- One upright of a rope winch, carrying motor, drum bearing and belt idler; 150 a year.
- Datum: the drum's axis, on the plate's inner face. Rearward and up are positive.
- Base plate: its top is at -170, with tapped M10 holes at -80 and +80, 54 mm outside the inner face.
- Motor, 11 kg, on the inside: axis at (-45, +268), pilot 110, four M8 screws on 145, reaching 6 mm past its flange.
- Bearing housing: pilot 62, four M6 screws on 82, about the datum.
- Three tie bars to the opposite upright, M8: (-92, -95), (-65.5, 0), (-20, +102).
- Idler on an M10 bolt near (+50, +203), which must shift 20 mm to tension the belt.
- A belt wheel, 288 across with its belt, turns about the datum from 12 to 36 mm outside the inner face.
- Load: rope pull of 1.5 kN upward at the drum.
- Dry, inside a tower.

All the axes must keep their distances, so they are cut in one plate in one laser setting. It is 6 mm S235, zinc plated, with the foot folded from the same sheet to save a weld and its distortion.

- The foot folds outward, because motor and drum fill the inside. It stays about 20 mm below the belt wheel, and its M10 heads lie beside the wheel, not under it.
- The worst case puts the whole 1.5 kN on this plate. Over the 51 mm from its middle to the bolts, the 216 mm wide fold sees 1500 x 51 / 1296 = 59 MPa.
- Six millimetres also leaves 6 mm between plate and belt wheel. The heads of the tie and housing screws stand in that gap, so they must be button heads: the M8 ones are 4.4 mm high and clear the wheel by 1.6 mm, where cap heads would foul it.
- The pilot holes are 110.3 and 62.4 mm, so the pilots place motor and bearing and the screws only clamp.
- The motor's four holes are tapped M8 in the plate, which keeps nuts away from the belt.
- The idler's slot is 11 mm wide with 20 mm of travel, set at 35°.
- The top rear corner is cut away beyond the idler, where nothing is mounted.

The model, in CadQuery:

```python
"""Motor plate. x runs outward, y rearward and z up; the brief's datum lies at (62, 210, 270)."""

import math
import cadquery as cq

CLEAR = {3: 3.4, 4: 4.5, 5: 5.5, 6: 6.6, 8: 9, 10: 11, 12: 13.5}  # clearance holes by thread


def sin(degrees):
    return math.sin(math.radians(degrees))


def cos(degrees):
    return math.cos(math.radians(degrees))


DECK = 100
ROPE_D = 4
DRUM_Y = 210
DRUM_Z = 270
DRUM_D = 96
MOTOR_Y = 165
MOTOR_Z = 538
MOTOR_PILOT = 110
MOTOR_PCD = 145
WINCH_X, WINCH_T, WINCH_BEND, WINCH_FOOT = 62, 6, 8, 132
WINCH_SCREWS = [(116, y) for y in (130, 290)]
KEEPER_D = 29
WINCH_TIES = [(118, 175), (DRUM_Y - (DRUM_D + ROPE_D + KEEPER_D) / 2 - 1, DRUM_Z), (190, 372)]  # the second carries a sleeve, KEEPER_D across, that keeps slack rope in the drum's grooves
HOUSING_PILOT = 62
HOUSING_PCD = 82
IDLER_AT = (260, 473)
IDLER_SLOT = 20


def ring_of(pcd, count, start=0):
    return [(pcd / 2 * cos(start + 360 * k / count), pcd / 2 * sin(start + 360 * k / count)) for k in range(count)]


def winch_plate(shape, holes, slot=None):
    """An upright of the winch with its foot folded outward. Shape, holes and slot are given in y and z."""
    inner, outer = WINCH_X, WINCH_X + WINCH_T
    top, reach = DECK + WINCH_T, DECK + WINCH_T + WINCH_BEND + 4
    y0, y1 = shape[0][0], shape[-1][0]

    foot = (
        cq.Workplane("XZ", origin=(0, y0, 0))
        .polyline([(inner, reach), (inner, DECK), (WINCH_FOOT, DECK), (WINCH_FOOT, top), (outer, top), (outer, reach)])
        .close()
        .extrude(y0 - y1)
    )
    for x, z, r in [(outer, top, WINCH_BEND), (inner, DECK, WINCH_BEND + WINCH_T)]:
        foot = foot.edges("|Y").edges(cq.selectors.NearestToPointSelector((x, (y0 + y1) / 2, z))).fillet(r)
    foot = foot.cut(
        cq.Workplane("XY", origin=(0, 0, DECK)).pushPoints(WINCH_SCREWS).circle(CLEAR[10] / 2).extrude(WINCH_T)
    )

    corners = shape[1:-1]
    upright = (
        cq.Workplane("YZ", origin=(inner, 0, 0))
        .polyline([(y0, reach), *[(y, z) for y, z, _ in corners], (y1, reach)])
        .close()
        .extrude(WINCH_T)
    )
    for y, z, r in corners:
        upright = upright.edges("|X").edges(cq.selectors.NearestToPointSelector((inner + WINCH_T / 2, y, z))).fillet(r)
    for d, spots in holes + [(HOUSING_PILOT + 0.4, [(DRUM_Y, DRUM_Z)]), (CLEAR[6], HOUSING_SCREWS), (CLEAR[8], WINCH_TIES)]:
        upright = upright.cut(
            cq.Workplane("YZ", origin=(inner, 0, 0)).pushPoints(spots).circle(d / 2).extrude(WINCH_T)
        )
    if slot:
        upright = upright.cut(
            cq.Workplane("YZ", origin=(inner, 0, 0))
            .pushPoints([slot])
            .slot2D(IDLER_SLOT + CLEAR[10], CLEAR[10], 35)
            .extrude(WINCH_T)
        )
    return foot.union(upright)


HOUSING_SCREWS = [(DRUM_Y + u, DRUM_Z + v) for u, v in ring_of(HOUSING_PCD, 4, 45)]
MOTOR_SCREWS = [(MOTOR_Y + u, MOTOR_Z + v) for u, v in ring_of(MOTOR_PCD, 4, 45)]

shape = [(94, DECK), (94, 608, 12), (240, 608, 20), (310, 500, 30), (310, DECK)]

result = winch_plate(shape, [(MOTOR_PILOT + 0.3, [(MOTOR_Y, MOTOR_Z)]), (8, MOTOR_SCREWS)], IDLER_AT)
```
